A spray drone needs a 25 litre tank for crop chemicals, 600 a year, standing between two rails whose inner faces are 230 mm apart and resting on four seats above them that slope down aft by 14°. With x aft from the aircraft's centre and z from the ground, threaded bosses 12 mm in diameter go into its sides at y ±137, at x -132, z 565 and x 77, z 514, 18 mm above the seats, square to their slope; a filler neck with a 172 mm opening joins on top at x -20, z 708; a 25 mm outlet leaves the bottom at x -30, z 190; a flow meter needs a flat upright wall at x -142 around z 262; and a 12 mm breather goes in high at the rear. It must stay between x -278 and 200 and within 180 mm of the centreline, clear the propeller blades that lie folded over its shoulders, their middles running from x -209, y ±120, z 665 to x 268, y ±153, z 729, and stand landings at twice its weight.

A closed vessel this size, at 600 a year and in contact with crop chemicals, points to rotational moulding in HDPE. The mould is simple and the tank has no seam to leak. The process wants rounded edges and an even wall, here 2.8 mm, and it holds no threads to size. The moulding therefore has only plain openings, milled or drilled afterwards, for fittings that are welded or snapped in. Where the throat under the filler neck meets the shoulder there is a radius of 5 mm, and round the throat's rim one of 3 mm: left sharp, both edges would mould with an uneven wall and gather stress.

The shape follows the rails. Above them the body is 274 mm wide or more and rests on the seats with a sloping ledge. Between them it narrows to 222, which leaves 4 mm a side. Below, a sump 180 x 200 mm leads the liquid to the outlet. If the underside went on sloping down aft to the wall at x 150, it would hold back some 30 ml behind the narrow part, which ends at x 106. So from x 91, just behind the rear seats, it rises aft by 5° and drains forward into the narrow part.

The sump's walls are the flat panels under the most pressure. At twice gravity the 0.49 m of liquid gives 9.6 kPa. On a panel about 170 mm square, 0.31 × 0.0096 × (170/2.8)² is about 11 MPa, against some 25 at yield.

The part in CadQuery (millimetres):

```python
"""Tank."""

import math
import cadquery as cq

SIDES = (1, -1)  # right, left


def sin(a):
    return math.sin(math.radians(a))


def cos(a):
    return math.cos(math.radians(a))


def point(frame, *xyz):
    return (frame * cq.Location(xyz)).toTuple()[0]


TILT = 7
RAIL_H = 70
FRONT = cq.Location((-402, 0, 546.5), (0, 1, 0), -TILT)
REAR = cq.Location((208, 0, 443), (0, 1, 0), -TILT)
RAIL_A, RAIL_B = cq.Vector(*point(FRONT, 75, 0, -7)), cq.Vector(*point(REAR, -62, 0, -3))
RAIL_L = (RAIL_B - RAIL_A).Length
RAIL_SLOPE = math.degrees(math.asin((RAIL_A.z - RAIL_B.z) / RAIL_L))
RAIL = cq.Location(RAIL_A, (0, 1, 0), RAIL_SLOPE)
LOAD_CELLS = (185, 400)
LOAD_CELL = (50, 22, 6)
SADDLE_T = 3
TANK_SIDE = 137
BOSS_H = 18
BOSS_HOLE = 12
TANK_WALL = 2.8
TANK_BLEND = 10
CAP_X = -20
CAP_Z = 708
FILLER_D = 190
SPOUT_X = -30
SUMP_Z = 190
SUMP_FRONT = -142
LEDGE_Z = RAIL_H / 2 + LOAD_CELL[2] + SADDLE_T
TANK_SEAT = point(RAIL, 0, 0, LEDGE_Z)
# each facet: a point on it, its bearing and its slope
TANK = [[((0, 159, 600), 90, 0), ((160, 0, 600), 180, 0), ((108, 159, 600), 140, 0), ((0, 159, 552), 90, -45), ((160, 0, 552), 180, -45), ((108, 159, 552), 140, -45), ((-272, 0, 620), 0, 4), ((-190, 160, 615), 47, 6), ((-245, 0, 651), 0, 45),
         ((-262, 0, 647), 0, 76), ((0, 0, 688), 0, 90), ((-60, 158, 638), 82, 58), ((-188, 157, 630), 52, 66), ((160, 0, 662), 180, 68), ((-272, 0, 590), 0, -76)],  # the top's front corners lie inside the throat, clear of the radius at its foot
        [((0, TANK_SIDE, 0), 90, 0), ((-260, 0, 0), 0, 0), ((-205, TANK_SIDE, 0), 47, 0), ((150, 0, 0), 180, 0), ((120, TANK_SIDE, 0), 135, 0), (TANK_SEAT, 0, RAIL_SLOPE - 90), ((91, 0, 491.5), 180, -85), ((0, 0, 618), 0, 90)],  # behind the seats the underside rises aft, so that it drains
        [((0, 111, 0), 90, 0), ((-254, 0, 0), 0, 0), ((-224, 111, 0), 47, 0), ((106, 0, 0), 180, 0), ((-254, 0, 520), 0, -46), ((0, 0, 412), 0, -90), ((0, 111, 445), 90, -32), ((106, 0, 450), 180, -55), ((0, 0, 614), 0, 90)],
        [((0, 90, 0), 90, 0), ((SUMP_FRONT, 0, 0), 0, 0), ((-126, 90, 0), 40, 0), ((58, 0, 0), 180, 0), ((42, 90, 0), 135, 0), ((0, 90, 247), 90, -38), ((58, 0, 250), 180, -35), ((0, 0, SUMP_Z), 0, -90), ((0, 0, 480), 0, 90)]]
SCOOP = [((-262, 0, 634), 180, -76), ((-140, 54, 677), -110, -42), ((-140, 54, 677), -155, -33), ((0, 200, 0), 90, 0), ((-300, 0, 0), 0, 0), ((0, 0, 730), 0, 90)]  # open to the side for the mould
ARCH = [((-90, 159, 614), -86, 45), ((-72, 159, 612), 200, 34), ((0, 120, 0), -90, 0), ((0, 200, 0), 90, 0), ((-330, 0, 0), 0, 0), ((0, 0, 480), 0, -90)]  # under the shoulder, from its front to behind the forward bosses
FILLER_MOUTH, MOUTH_DEPTH = 172, 4


def paired(shape):
    return [shape, shape.mirror("XZ")]


def normal(bearing, slope, side=1):
    return cq.Vector(-cos(bearing) * cos(slope), side * sin(bearing) * cos(slope), sin(slope))


def faceted(facets, blend, inset=0, sides=SIDES):
    """A convex body bounded by facets, its edges blended; inset gives the room behind a wall of that thickness."""
    core = cq.Workplane().box(3000, 3000, 3000).val()
    for (x, y, z), bearing, slope in facets:
        for side in sides if bearing % 180 else (1,):
            out = normal(bearing, slope, side)
            plane = cq.Plane(origin=cq.Vector(x, side * y, z) - out * blend, normal=out)
            core = core.cut(cq.Workplane(plane).rect(8000, 8000).extrude(4000).val())
    skin = core.Solids()[0].shell([], blend - inset, kind="arc")
    return cq.Solid.makeSolid(max(skin.Shells(), key=lambda s: s.Area()))  # the outer shell, filled


def creases(body):
    """The edges at which a body's faces meet at an angle."""
    out = []
    for edge in body.Edges():
        faces = edge.ancestors(body, "Face").Faces()
        if len(faces) == 2:
            a, b = (face.normalAt(edge.positionAt(0.5)) for face in faces)
            if math.degrees(a.getAngle(b)) > 2:
                out.append(edge)
    return out


def tank_body(inset=0):
    """Shoulder, waist, sump and the throat under the filler, still closed."""
    first, *rest = (faceted(facets, TANK_BLEND, inset) for facets in TANK)
    first = first.cut(*(side for hollow in (SCOOP, ARCH) for side in paired(faceted(hollow, 12, -inset, sides=(1,))))).Solids()[0]
    first = first.fillet(6 - inset, creases(first))
    throat = (
        cq.Workplane("XZ", origin=(CAP_X, 0, 0))
        .polyline([(0, 662), (FILLER_D / 2 + 22 - 1.1 * inset, 662), (FILLER_D / 2 - 1 - 0.6 * inset, CAP_Z - inset), (0, CAP_Z - inset)])
        .close()
        .revolve(360, (0, 0, 0), (0, 1, 0))
        .faces(">Z")
        .edges()
        .fillet(3 - inset)
    )
    body = first.fuse(*rest, throat.val()).Solids()[0]

    def rounded(p):
        """Under the shoulder, and round the throat's foot."""
        return 300 < p.z < 600 or (660 < p.z < 700 and math.hypot(p.x - CAP_X, p.y) < 120)

    return body.fillet(5 + inset, [edge for edge in creases(body) if rounded(edge.positionAt(0.5))]).Solids()[0]


mouth = cq.Workplane("XY", origin=(CAP_X, 0, CAP_Z)).circle(FILLER_MOUTH / 2).extrude(-MOUTH_DEPTH)
breather = cq.Workplane("YZ", origin=(160, 0, 640)).circle(12 / 2).extrude(-8)
spout_hole = cq.Workplane("XY", origin=(SPOUT_X, 0, SUMP_Z)).circle(25 / 2).extrude(12)

part = cq.Workplane(obj=tank_body()).cut(tank_body(TANK_WALL)).cut(mouth).cut(breather).cut(spout_hole)
for side in SIDES:
    for x in LOAD_CELLS:
        at = point(RAIL, x, side * TANK_SIDE, LEDGE_Z + BOSS_H)
        part = part.cut(cq.Workplane("XZ", origin=at).circle(BOSS_HOLE / 2).extrude(side * 8))

result = part
```
